- Links two pistons in a tandem cylinder. Their facing ends stand 81.25 mm apart.
- Front joint: a stud from another rod comes out of the front piston. It is 6.475 mm plain for 3.5 mm, then 1/4-28 to 11.8 mm. This piece must centre on it and clamp that piston.
- Rear joint: a piston 14.2 mm long with a 6.5 mm bore, whose first and last 1.6 mm are loose steel washers of 6.73 mm bore, held by a 1/4-28 nut 5.56 mm thick.
- Between them it slides in a bushing of 9.6 mm bore and two cup seals for a 3/8 in rod, free lip 9.18 mm. They go on from the rear end.
- No tool may mark the sliding surface, yet both joints are tightened to 3 N m.
- Push 661 N, pull 587 N.
- Air and oil; -29 to 82 °C; 300 a year.

Spanner flats would cut the seals, so the rod is held by a 1/8 in hexagon socket in the end of its rear stud. The socket is broached 3 mm deep over a drilled pilot.

The body is stainless 303, turned and then ground to 9.5 mm. Its rear end starts at 9 mm, below the free lip, and a 15° cone leads up to full size, so the cups slide on unharmed.

The front end has a 6.5 mm H7 pilot bore, 4.5 mm deep, and then a 1/4-28 thread to 13.5 mm, deeper than the stud reaches. The wall round the pilot is 1.5 mm. The end face keeps about 27 mm² after its chamfers, and 2.4 kN of clamping plus 661 N of thrust gives about 114 MPa there.

The rear stud is plain for 12.6 mm, just up to the rear washer, so the nut can always pull tight. It is 21 mm long and stands 1.2 mm out of the nut.

On the full stud, a 0.2 mm fillet at the root would be 6.875 mm across, 0.07 mm a side more than the front washer's bore, so a sharp-edged washer would ride on it and not sit flat. The root therefore has a groove, 6 mm across and 1 mm wide. The fillet in it ends at 6.4 mm, inside the stud's own 6.475 mm, and clears the washer even off centre. The groove lies within the washer's 1.6 mm, so the piston still fits on the full stud. It leaves 28 mm² of steel, more than the thread's 23.5 mm².

The model, in CadQuery:

```python
"""Rear piston rod."""

import math
import cadquery as cq

INCH = 25.4
STROKE = 1 * INCH
EDGE = 0.3  # broken edges
LEAD = 0.5  # chamfer on the stud's end
DRILL_ANGLE = 118
UNF_14_D, UNF_14_DRILL = 6.32, 5.45  # 1/4-28 UNF, class 2A major diameter
MOUTH = 0.15  # chamfer round the front end
ADAPTER_T = 0.25 * INCH
HEAD_L = 0.75 * INCH
SPIGOT_L = 4.2
TUBE_L = STROKE + 1 * INCH
SPACER_L = 0.25 * INCH
PISTON_L = 14.2
PISTON_BORE = 6.5
WASHER_T = 1.6
PAD_T = 2.4
PAD_PROUD = PAD_T - WASHER_T
PISTON_GAP = 1  # behind the front piston when the rear pad is home; as much is left ahead of the front pad at full stroke
ROD_D = 9.5
ROD_NECK_D, RAMP_ANGLE = 9, 15  # what enters a rod cup is under its free lip, and a cone opens the lip
STUD_D, STUD_FILLET = PISTON_BORE - 0.025, 0.2
STUD_RELIEF_D, STUD_RELIEF_W = 6, 1  # keeps the root's fillet inside the stud's diameter, clear of the washer
REAR_STUD_L, REAR_PILOT_L = 21, 12.6
ROD_PILOT_L, ROD_TAP_L, ROD_DRILL_L = 4.5, 13.5, 15.5
ROD_KEY, ROD_KEY_L, ROD_KEY_DRILL_D, ROD_KEY_DRILL_L = 3.175, 3, 3.2, 3.7  # 1/8 hexagon key, in the rear stud
FRONT_HEAD_X = -ADAPTER_T - HEAD_L
FRONT_MIDDLE_X = FRONT_HEAD_X - TUBE_L
SPACER_X = FRONT_MIDDLE_X - HEAD_L - SPACER_L
REAR_MIDDLE_X = SPACER_X - HEAD_L
CAP_X = REAR_MIDDLE_X - TUBE_L
REAR_PISTON_X = CAP_X + SPIGOT_L + PAD_PROUD + PISTON_L / 2  # its pad on the cap
FRONT_PISTON_X = FRONT_MIDDLE_X + SPIGOT_L + PISTON_GAP + PISTON_L / 2
REAR_ROD_L = FRONT_PISTON_X - REAR_PISTON_X - PISTON_L


def point(d):
    """The length of a twist drill's point."""
    return d / 2 / math.tan(math.radians(DRILL_ANGLE / 2))


RAMP_L = (ROD_D - ROD_NECK_D) / 2 / math.tan(math.radians(RAMP_ANGLE))


def turned(points):
    """A solid of revolution about Z from its (radius, z) half section."""
    return cq.Workplane("XZ").polyline(points).close().revolve(360, (0, 0, 0), (0, 1, 0))


def rod_body(length, stud, pilot):
    """The sealing diameter with its cone, and the stud: relieved at its root, plain through the piston, then threaded."""
    body = turned([
        (0, -stud),
        (UNF_14_D / 2 - LEAD, -stud),
        (UNF_14_D / 2, -stud + LEAD),
        (UNF_14_D / 2, -pilot),
        (STUD_D / 2, -pilot),
        (STUD_D / 2, -STUD_RELIEF_W),
        (STUD_RELIEF_D / 2, -STUD_RELIEF_W),
        (STUD_RELIEF_D / 2, 0),
        (ROD_NECK_D / 2, 0),
        (ROD_D / 2, RAMP_L),
        (ROD_D / 2, length - MOUTH),
        (ROD_D / 2 - MOUTH, length),
        (0, length),
    ])
    return (
        body.edges("%CIRCLE")
        .filter(lambda e: abs(e.radius() - STUD_RELIEF_D / 2) < 1e-3)
        .fillet(STUD_FILLET)
    )


# pilot bore, thread and tapping drill in the front end
front_bore = turned([
    (0, REAR_ROD_L),
    (PISTON_BORE / 2 + EDGE, REAR_ROD_L),
    (PISTON_BORE / 2, REAR_ROD_L - EDGE),
    (PISTON_BORE / 2, REAR_ROD_L - ROD_PILOT_L),
    (UNF_14_D / 2, REAR_ROD_L - ROD_PILOT_L),
    (UNF_14_D / 2, REAR_ROD_L - ROD_TAP_L),
    (UNF_14_DRILL / 2, REAR_ROD_L - ROD_TAP_L),
    (UNF_14_DRILL / 2, REAR_ROD_L - ROD_DRILL_L),
    (0, REAR_ROD_L - ROD_DRILL_L - point(UNF_14_DRILL)),
])

# key socket in the stud's end
key_drill = turned([
    (0, -REAR_STUD_L),
    (ROD_KEY_DRILL_D / 2, -REAR_STUD_L),
    (ROD_KEY_DRILL_D / 2, -REAR_STUD_L + ROD_KEY_DRILL_L),
    (0, -REAR_STUD_L + ROD_KEY_DRILL_L + point(ROD_KEY_DRILL_D)),
])
key = (
    cq.Workplane("XY", origin=(0, 0, -REAR_STUD_L))
    .polygon(6, ROD_KEY / math.cos(math.pi / 6))
    .extrude(ROD_KEY_L)
)

result = (
    rod_body(REAR_ROD_L, REAR_STUD_L, REAR_PILOT_L)
    .cut(front_bore)
    .cut(key_drill)
    .cut(key)
)
```
